This is the fixed half of a small drone's rotor motor. It carries bearings and stator, and bolts to the arm. Heights run up from the arm's seat.

- The arm's seat has a central hole of 7.1 mm through 0.9 mm of plastic. Three M1.6 screws at 5.5 mm radius (60°, 180°, 300°) come 2.1 mm through it.
- The motor leads drop through a 2.8 mm hole at 5.8 mm radius. It lies at +120° on left arms and −120° on right ones.
- Two ball bearings, 2 x 5 x 2.5 mm, are held without play. Their outer faces lie at −0.8 and 7.3 mm.
- The stator has a 6.44 mm bore and is 3 mm high, with its underside at 3.1 mm. Its coils hang 0.55 mm lower, out to 6.3 mm radius.
- The rotating bell is 17.6 mm across. Its edge is at 2.6 mm, and it turns at up to 15,000 rpm with 0.016 N m.
- One design should serve both sides; 400,000 a year.

Bearings and stator must share one axis, or the thin air gap closes on one side. So the base is turned from aluminium 6061-T6 bar, with both bearing seats and the stator's seat cut in one chucking. The back is faced afterwards, and the holes are drilled and tapped.

Both bearing seats are 4.99 mm, a light press fit, with a 4.2 mm bore between them whose shoulders set the depth. A 6.4 mm tube carries the stator and leaves 0.7 mm of wall round the upper bearing. A 7.4 mm step holds the stator at 3.1 mm.

The flange is as wide as the bell and 2.2 mm thick. That takes the screws' 2.1 mm of thread and leaves 0.35 mm under the coils and 0.4 mm under the bell. Below it a 7 mm spigot, 0.8 mm high, centres the motor in the arm.

There are three lead holes at 120° spacing. Only one is used on each motor, but the same base then fits left and right arms.

The part in OpenSCAD (millimetres):

```openscad
// Motor base.

$fn = 96;
eps = 0.01;

M16 = 1.6;
MOTOR_D = 17.6;
SPIGOT_D = 7;
SPIGOT_H = 0.8;
FLANGE_T = 2.2;
STATOR_SEAT_D = 7.4;
TUBE_D = 6.4;
TUBE_Z = 7.3;
MOUNT_R = 5.5;
MOUNT_ANGLES = [60, 180, 300];
LEAD_HOLE_D = 2.8;
LEAD_ANGLE = 120;
BEARING_WIDE = 2.5;  // MR52ZZ
BEARING_Z = [-SPIGOT_H, TUBE_Z - BEARING_WIDE];
BEARING_SEAT_D = 4.99;  // N7 seats
TUBE_BORE = 4.2;
STATOR_Z = 3.1;

seat = BEARING_SEAT_D / 2;
low = BEARING_Z[0] + BEARING_WIDE;
high = BEARING_Z[1];

// A half section (radius, z) revolved about z.
module body() {
    rotate_extrude()
        polygon([
            [seat + 0.15, -SPIGOT_H],
            [SPIGOT_D / 2 - 0.2, -SPIGOT_H],
            [SPIGOT_D / 2, 0.2 - SPIGOT_H],
            [SPIGOT_D / 2, 0],
            [MOTOR_D / 2 - 0.2, 0],
            [MOTOR_D / 2, 0.2],
            [MOTOR_D / 2, FLANGE_T - 0.2],
            [MOTOR_D / 2 - 0.2, FLANGE_T],
            [STATOR_SEAT_D / 2, FLANGE_T],
            [STATOR_SEAT_D / 2, STATOR_Z],
            [TUBE_D / 2, STATOR_Z],
            [TUBE_D / 2, TUBE_Z - 0.2],
            [TUBE_D / 2 - 0.2, TUBE_Z],
            [seat + 0.15, TUBE_Z],
            [seat, TUBE_Z - 0.15],
            [seat, high],
            [TUBE_BORE / 2, high],
            [TUBE_BORE / 2, low],
            [seat, low],
            [seat, 0.15 - SPIGOT_H]
        ]);
}

// A hole through the flange, at radius r and angle a.
module flange_hole(d, r, a) {
    rotate([0, 0, a])
        translate([r, 0, -eps])
            cylinder(d = d, h = FLANGE_T + 2 * eps);
}

difference() {
    body();
    for (a = MOUNT_ANGLES)
        flange_hole(M16, MOUNT_R, a);
    for (i = [0 : 2])
        flange_hole(LEAD_HOLE_D, MOUNT_R + 0.3, LEAD_ANGLE + i * 120);
}
```
